If a robot's elbow runs away, a post under the outer arm hits the inner arm, and this pin carries the post. Measured down from the frame's underside, the blow lands at 18 mm. A urethane bush, 28 mm across, 13.5 mm in the bore and 19 mm long, sits from 5.5 to 24.5 mm, held by a washer and an M5 screw. It absorbs 20 J of the 98 J; the pin must absorb the rest by bending. Above the underside is a reamed bore, Ø25 and 42 mm deep, in an aluminium boss that bears 28 kN, so the pin has to yield below that. A 4 mm plate with a 19 mm hole is screwed over the bore's mouth. A bent pin must come out without harm to the frame. Indoors, 600 a year.

The pin is a fuse: strong enough to absorb 78 J, weak enough to spare the boss. I turn it from 42CrMo4, which bends a long way before it breaks, and blacken it.

A 14 mm neck has a plastic modulus of 14³ / 6 = 457 mm³. It bends where its root radius ends, 16.5 mm from the blow. Quenched and tempered bar of this size yields at 750 MPa or more and hardens as it bends. At about 900 MPa the neck carries 457 × 900 / 16.5 = 25 kN, under the boss's 28 kN. The remaining 78 J then take about 3.1 mm of travel. But such bar may have a tensile strength of up to 1200 MPa, and the neck could then carry 33 kN and harm the boss. So before any pin is made, its drawing must call for steel tempered to a tensile strength of 900 to 1000 MPa, which keeps the neck to 457 × 1000 / 16.5 = 27.7 kN. A 1.5 mm radius at the neck's root keeps it from cracking there, and the M5 hole stops 9 mm short of the root.

The shank, 24.96 mm across and 41 mm long, slips into the bore. Its shoulder stands on the plate, so a bent pin comes out with the plate. The neck ends 0.2 mm short of the bush, so the washer squeezes the bush by 0.2 mm and then seats on the steel.

CAD program (CadQuery, mm):

```python
"""Post pin. Its shank slips into the frame and stands on the belly plate, so a bent pin comes out with the plate.

z = 0 is the plate's underside, 4 mm below the frame's, and z points down."""

import math
import cadquery as cq

PITCH = {3: 0.5, 4: 0.7, 5: 0.8, 6: 1, 8: 1.25, 16: 1.5}  # M16 is a fine thread
TAP_DRILL = {3: 2.5, 4: 3.3, 5: 4.2, 6: 5, 8: 6.8, 16: 14.5}
POST_TAP = 12
FIT = 0.04
LEAD_IN, NECK_ROOT = 0.5, 1.5  # chamfer on seats and spigots; radius where a stop's neck starts
DRILL_POINT = 140
LID = 4
POST_BUSH = (13.5, 28, 19)
POST_BUSH_GRIP = 0.2
POST_LIP = 1.5
POST_NECK_D = 14
POST_SHANK_D = 25
POST_SHANK_L = 41


def tan(angle):
    return math.tan(math.radians(angle))


def turned(*profile):
    """A solid of revolution about z from (radius, z) corners."""
    return cq.Workplane("XZ").polyline(profile).close().revolve(360, (0, 0), (0, 1))


def drilled_depth(size, depth):
    return depth + 3 * PITCH[size]


def tapped(size, depth):
    """A blind thread, with the core hole beyond it."""
    r, floor = TAP_DRILL[size] / 2, -drilled_depth(size, depth)
    return turned((0, 0), (size / 2, 0), (size / 2, -depth), (r, -depth), (r, floor), (0, floor - r / tan(DRILL_POINT / 2)))


def neck_root(edge, d, z):
    return abs(edge.radius() - d / 2) < 0.01 and abs(edge.Center().z - z) < 0.01


POST_PIN_END, POST_PIN_R = POST_LIP + POST_BUSH[2] - POST_BUSH_GRIP, (POST_SHANK_D - FIT) / 2
POST_NECK = [(POST_NECK_D / 2 - LEAD_IN, POST_PIN_END), (POST_NECK_D / 2, POST_PIN_END - LEAD_IN), (POST_NECK_D / 2, -LID), (POST_PIN_R, -LID)]

end = -LID - POST_SHANK_L
result = (
    turned((0, POST_PIN_END), *POST_NECK, (POST_PIN_R, end + LEAD_IN), (POST_PIN_R - LEAD_IN, end), (0, end))
    .edges("%CIRCLE")
    .filter(lambda edge: neck_root(edge, POST_NECK_D, -LID))
    .fillet(NECK_ROOT)
    .cut(tapped(5, POST_TAP).translate((0, 0, POST_PIN_END)))
)
```
